- Holds the left end of a finned cooling coil, hangs it from a refrigerator's ceiling, and stops air from slipping past that end.
- Datum: the coil's centre; x to the front, y to the right, z up. Air flows from front to rear.
- Fins: 80 mm deep, 160 mm high, ending at y = -129.6.
- Eight copper tubes, 9.525 mm once expanded, at x = ±20, z = ±20 and ±60. Their bends reach y = -165.
- Ceiling at z = 83, with pilot holes for 4.2 mm screws at x = ±25, y = -188.
- The surrounding duct has its side wall at y = -199 and its floor at z = -86. Under the coil the floor is open to a drain pan, over x = ±47 and y = ±177.
- A 6 mm probe enters the fins at x = 0, z = 0. Its lead leaves forward at y = -180, z = 0, through a grommet for an 8 mm hole.
- Load: half of a frosted coil of about 2 kg, 10 N. Always wet or frosted.
- 2,000 needed a year.

The fins end nearly 70 mm short of the duct's side wall, and air would slip past them there. The plate has to close that gap as well as carry the coil.

- **Aluminium 3003-H14, 1.21 mm, laser cut and folded.** It stands bare in meltwater, and is the usual metal for fins.
- **Front flange, 68 mm deep**, blocks the gap to within 1.1 mm of the duct's wall. Standing nearly 3 mm ahead of the fins, it leaves the tube bends free behind it.
- **Top flange, also 68 mm**, lies on the ceiling and reaches the screws beyond the bends. 10 N x 58 mm over the section at the two holes gives about 33 MPa, far below yield.
- **Tube holes reamed to 9.43 mm**, slightly under the expanded tube, so each tube grips the plate.
- **Two 8 mm holes**: one clears the probe, the other holds its grommet, so that the lead does not rub on a cut edge.
- The lower edge stops 2 mm above the level of the duct's floor. Over the drain opening, the front flange leaves a slit of under 4 mm to the opening's front edge, 47 mm long. Air can slip through it by way of the pan, but it is only about 1.5% of the gap's area.

The part in CadQuery (millimetres):

```python
"""Left end plate."""

import cadquery as cq

PANEL = 1.21
IN_TOP = 2005
COIL_Z, TUBE_PITCH, ROWS = 1922, 40, 4
FIN, FIN_PITCH, FINS = 0.2, 3.5, 75
PACK = (FINS - 1) * FIN_PITCH + FIN
PLATE_HOLE = 9.43
HOUSING_Y = 200
HOUSING_Z = 1835
CLEAR = 4.8

u0, u1 = -TUBE_PITCH, TUBE_PITCH + 4
v0, v1 = HOUSING_Z + 3 - COIL_Z, IN_TOP - COIL_Z
face_y = -PACK / 2
depth = HOUSING_Y - 2 - PACK / 2
relief = 2 * PANEL + 0.5


def fold(plane, start, end, width):
    """Sheet with one flange at its end. Inner radius: the sheet's thickness."""
    t, r = PANEL, 2 * PANEL
    return (
        cq.Workplane(plane)
        .moveTo(start, 0)
        .lineTo(end - r, 0)
        .tangentArcPoint((end, r), relative=False)
        .lineTo(end, depth)
        .lineTo(end - t, depth)
        .lineTo(end - t, r)
        .tangentArcPoint((end - r, t), relative=False)
        .lineTo(start, t)
        .close()
        .extrude(width)
    )


# A sheet with a front and a top flange ("right" and "high" below); the corner is relieved and laps shut.
across = cq.Plane(origin=(0, face_y, v1 - relief), xDir=(1, 0, 0), normal=(0, 0, -1))
along = cq.Plane(origin=(u0, face_y, 0), xDir=(0, 0, 1), normal=(1, 0, 0))
plate = fold(across, u0, u1, v1 - relief - v0).union(fold(along, v0, v1, u1 - relief - u0))

right = cq.Workplane("XY", origin=(u1 - PANEL, face_y - depth, v0)).box(
    PANEL, depth - relief, v1 - v0, centered=False
)
high = cq.Workplane("XY", origin=(u0, face_y - depth, v1 - PANEL)).box(
    u1 - PANEL - 0.4 - u0, depth - relief, PANEL, centered=False
)
plate = plate.union(right).union(high)

tube_holes = (
    cq.Workplane("XZ", origin=(0, face_y, 0))
    .rarray(TUBE_PITCH, TUBE_PITCH, 2, ROWS)
    .circle(PLATE_HOLE / 2)
    .extrude(6, both=True)
)
coil_screws = (
    cq.Workplane("XY", origin=(0, 12 - HOUSING_Y, v1 - PANEL))
    .pushPoints([(-25, 0), (25, 0)])
    .circle(CLEAR / 2)
    .extrude(6, both=True)
)
coil_probe = cq.Workplane("XZ", origin=(0, face_y - 5, 0)).circle(8 / 2).extrude(6, both=True)
grommet = cq.Workplane("YZ", origin=(u1, 20 - HOUSING_Y, 0)).circle(8 / 2).extrude(6, both=True)

result = plate.cut(tube_holes).cut(coil_screws).cut(coil_probe).cut(grommet)
```
